A walker's two steering stems stand 368 mm apart on one rod and must lean together, as a parallelogram, up to 15° each way. This part links them. Heights and depths are measured from the rod's axis.

Each stem offers a ground screw shoulder, 8 mm h8, pointing forward, 17 mm above the rod. It stands 7 mm proud of the stem's front face, which is 11 mm ahead of the rod. The last 2 mm, under the screw's head, are relieved to 7.5 mm and don't guide. The grips are 200 mm above the rod, and play there should stay near 1 mm for each joint.

If one hand steers against the centring spring on the other stem, the link carries about 1,200 N in pull. Two hands that squeeze the grips together with about 120 N each load it as much in push.

Posts on the rod reach 10 mm forward. A spring crosses in the middle, its underside 30 mm above the rod. 5 a year.

Push is the harder case, since a thin bar 368 mm long can buckle. In steel 18 × 6 mm the limit is π² × 205,000 × 324 ÷ 368² = 4.8 kN, four times the load. At 4 mm thick it would be 1.4 kN, too close to 1.2. In pull, the section beside an eye sees only 1,200 N ÷ 60 mm² = 20 MPa.

Six millimetres also suits the 7 mm of free shoulder and leaves 1 mm of side play, so the bar turns freely. At least 4 mm of its thickness bears on the ground part, at 1,200 N ÷ 32 mm² = 38 MPa. Its 18 mm width keeps 4 mm below the spring at neutral.

The outline is laser-cut from S235 with round ends, then zinc-plated. A laser-cut hole is too rough for a pivot, so both eyes are reamed to 8.06 mm. An h8 shoulder may be 0.022 mm under size, so the play is 0.06 to 0.08 mm. It grows by 200 ÷ 17 to between 0.7 and 1 mm at the grips.

The model, in FreeCAD:

```python
"""Tie bar. x runs across, y up and z forward; the origin is on the rear face, midway between the eyes.

The rod's axis lies 17 mm below the origin and 11.5 mm behind it, with the bar in the middle of its side play.
"""

import FreeCAD as App
import Part
from FreeCAD import Vector

STEM_X = 184
TIE = (18, 6)
SHOULDER_SCREW_D = 8  # shoulder diameter, h8


def make_tie_bar():
    r = TIE[0] / 2
    outline = Part.Wire([
        Part.LineSegment(Vector(-STEM_X, -r, 0), Vector(STEM_X, -r, 0)).toShape(),
        Part.Arc(Vector(STEM_X, -r, 0), Vector(STEM_X + r, 0, 0), Vector(STEM_X, r, 0)).toShape(),
        Part.LineSegment(Vector(STEM_X, r, 0), Vector(-STEM_X, r, 0)).toShape(),
        Part.Arc(Vector(-STEM_X, r, 0), Vector(-STEM_X - r, 0, 0), Vector(-STEM_X, -r, 0)).toShape(),
    ])
    bar = Part.Face(outline).extrude(Vector(0, 0, TIE[1]))
    for x in (-STEM_X, STEM_X):
        bar = bar.cut(Part.makeCylinder((SHOULDER_SCREW_D + 0.06) / 2, TIE[1], Vector(x, 0, 0)))
    return bar


result = make_tie_bar()
Part.show(result)
```
